The cable tube through the forearm's roll drive is 245 mm long and held at its front. Its rear end needs a support, or it will sag onto the spinning shaft round it.

Datum is the tube's axis. The end is turned down to 16 mm over the last 4.3 mm, with a shoulder up to 17 mm. It turns ±190° at up to 300°/s, and carries only its own weight and the drag of four thin leads. Two M4 screws are available, 25 mm above the axis and 14 mm to either side, on 8 mm spacers whose ends lie 0.3 mm behind the shoulder. The spinning shaft ends 1 mm in front of the spacers' ends, so nothing may stick out that way. The support has to come off for belt changes. It sits inside a closed, dry housing. Please plan for 500 a year.

The load is a few newtons, so a flat plate on the two screws is enough, although it holds the tube from one side only. Being flat, it keeps the 1 mm to the shaft.

I cut it by laser from 1.9 mm DC01 sheet and zinc plate it. The hole is 16.3 mm: the 16 mm end turns freely in it, and the 17 mm shoulder can't pass, so the plate also keeps the tube from creeping back. At 1.9 mm thick it sits well within the 4.3 mm journal.

The outline is a band round three circles, 13 mm in radius at the tube and 5 mm at each screw. That leaves 4.85 mm of steel round the big hole. Two screws loosen it for a belt change; it then comes off over the unplugged ends of the four leads, as the closed belt does.

The model, in FreeCAD:

```python
"""J4 tube bridge. The tube's axis is at X = 50, Y = 0, with X up; the face at Z = 1.9 lies on the spacers."""

import math
import FreeCAD as App
import Part
from FreeCAD import Vector

J4_OFFSET = 50  # from the origin up to the tube's axis
SHEET = 1.9
J4_PLATE_SCREWS = [(75, 14), (75, -14), (-26, 6), (-26, -22)]


def band(discs):
    """The outline of a band laid anticlockwise round discs."""
    discs = [(Vector(x, y, 0), r) for x, y, r in discs]
    turns = [math.atan2((b - a).y, (b - a).x) - math.acos((r - s) / (b - a).Length) for (a, r), (b, s) in zip(discs, discs[1:] + discs[:1])]
    edges = []
    for k, (centre, r) in enumerate(discs):
        start, (after, s) = turns[k - 1], discs[(k + 1) % len(discs)]
        sweep = (turns[k] - start) % math.tau
        ways = [Vector(math.cos(start + f * sweep), math.sin(start + f * sweep), 0) for f in (0, 0.5, 1)]
        edges += [Part.Arc(*(centre + w * r for w in ways)).toShape(), Part.makeLine(centre + ways[2] * r, after + ways[2] * s)]
    return Part.Wire(edges)


J4_JOURNAL = (16, 4.3)


def flat_piece(plan, thickness, cut):
    """A plate from its outline and round openings (diameter, spots)."""
    plate = Part.Face(band(plan)).extrude(Vector(0, 0, thickness))
    openings = [Part.makeCylinder(d / 2, thickness + 2, Vector(x, y, -1)) for d, spots in cut for x, y in spots]
    return plate.cut(openings)


screws = J4_PLATE_SCREWS[:2]

result = flat_piece([(J4_OFFSET, 0, 13), *((*p, 5) for p in screws[::-1])], SHEET, [(J4_JOURNAL[0] + 0.3, [(J4_OFFSET, 0)]), (4.2, screws)])
Part.show(result)
```
